Design the wheel that a motor's worm drives in a small servo gearbox.

The worm is hardened and polished steel: one start, right-hand, normal module 0.6, pitch diameter 7 mm, lead angle 4.9°, 8.2 mm outside. The axes cross at right angles, 10.12 mm apart, and the ratio is 22 : 1. The wheel sits on a hardened spindle with a straight knurl, 4.08 mm over the crests, led by a plain 3.99 mm land 1.5 mm long. The spindle offers 5.1 mm of length up to a shoulder.

The wheel turns at up to 273 rpm in grease, both ways, and passes 0.3 N·m at the rated torque and 0.5 N·m at the peak. The housing wall is 7.7 mm from its axis. Our gear cutter feeds only along the blank's axis. Quantity: 3,000 a year.

Sliding against hard, polished steel calls for phosphor bronze, which can run in. The blank is turned and reamed, then hobbed.

With the cutter feeding only along the axis, the wheel cannot have a throat that wraps the worm. It gets 22 plain helical teeth, right-hand at 4.9°, to match the worm's thread. Contact starts small and grows as the worm beds in, so this mesh will wear first.

The pitch diameter is 0.6 × 22 / cos 4.9° = 13.25 mm and the tips are at 14.45 mm, which leaves about 0.5 mm to the wall. The wheel is 5 mm wide and fills the seat to within 0.1 mm.

The bore is 4 mm. The land enters with 0.01 mm of play and centres the wheel; then the knurl cuts 0.04 mm deep all round and takes the torque, so no key is needed.

CAD program (build123d, mm):

```python
"""Worm wheel."""

from math import acos, asin, atan, cos, degrees, pi, radians, sin, sqrt, tan
from build123d import *

PRESSURE_ANGLE = 20
BACKLASH = 0.03
WORM_MODULE = 0.6
WORM_PITCH_D = 7
WORM_WHEEL_TEETH = 22
WORM_ANGLE = degrees(asin(WORM_MODULE / WORM_PITCH_D))  # 4.9 degrees: at rest, with a friction of 0.1 or more, it locks itself
WORM_WHEEL = dict(module=WORM_MODULE, teeth=WORM_WHEEL_TEETH, shift=0, helix=WORM_ANGLE)
PINION_TEETH = 12
TIP_CUT = 0.1
WORM_WHEEL_W = 5
WORM_WHEEL_BORE = 4
EDGE_BREAK = 0.2


def pitch_r(module, teeth, shift, helix=0):
    return module * teeth / 2 / cos(radians(helix))


def tip_d(gear):
    cut = TIP_CUT if gear["teeth"] == PINION_TEETH else 0
    return 2 * (pitch_r(**gear) + gear["module"] * (1 + gear["shift"] - cut))


def revolved(points):
    """A round solid about Z from its (radius, z) outline."""
    with BuildPart() as body:
        with BuildSketch(Plane.XZ):
            Polygon(*points, align=None)
        revolve(axis=Axis.Z)
    return body.part


def gear_outline(module, teeth, shift, helix=0):
    """Involute teeth with round roots; the first tooth points along X."""
    r, alpha = pitch_r(module, teeth, shift, helix), radians(PRESSURE_ANGLE)
    base, tip, root = r * cos(alpha), tip_d(dict(module=module, teeth=teeth, shift=shift, helix=helix)) / 2, r - module * (1.25 - shift)
    half = (pi / 2 + 2 * shift * tan(alpha) - BACKLASH / module) / teeth + tan(alpha) - alpha
    rolls = [tan(acos(base / tip)) * k / 5 for k in (0, 2, 3, 4, 5)]
    flank = [(base * sqrt(1 + t * t), half - t + atan(t)) for t in rolls]

    def at(radius, angle):
        return radius * cos(angle), radius * sin(angle)

    with BuildSketch() as outline:
        with BuildLine():
            for k in range(teeth):
                a, step = 2 * pi * k / teeth, 2 * pi / teeth
                rising, falling = [at(p, a - b) for p, b in flank], [at(p, a + b) for p, b in reversed(flank)]
                Spline(*rising)
                ThreePointArc(rising[-1], at(tip, a), falling[0])
                Spline(*falling)
                ThreePointArc(falling[-1], at(root, a + step / 2), at(base, a + step - half))
        make_face()
    return outline.sketch


def bore(d, length, lead_in=EDGE_BREAK):
    """A through bore, chamfered at both mouths."""
    r = d / 2
    return revolved([(0, 0), (r + lead_in, 0), (r, lead_in), (r, length - lead_in), (r + lead_in, length), (0, length)])


WORM_WHEEL_TWIST = degrees(WORM_WHEEL_W * tan(radians(WORM_ANGLE)) / pitch_r(**WORM_WHEEL))

# The hob cuts no throat. The polished worm is run in on the bronze: 0.05 deep, its track on a flank is 2 long,
# and the 48 N of the rated torque then press with 390 MPa
with BuildPart() as wheel:
    add(Solid.extrude_linear_with_rotation(gear_outline(**WORM_WHEEL).face(), (0, 0, 0), (0, 0, WORM_WHEEL_W), WORM_WHEEL_TWIST))
    add(bore(WORM_WHEEL_BORE, WORM_WHEEL_W), mode=Mode.SUBTRACT)

result = wheel.part
```
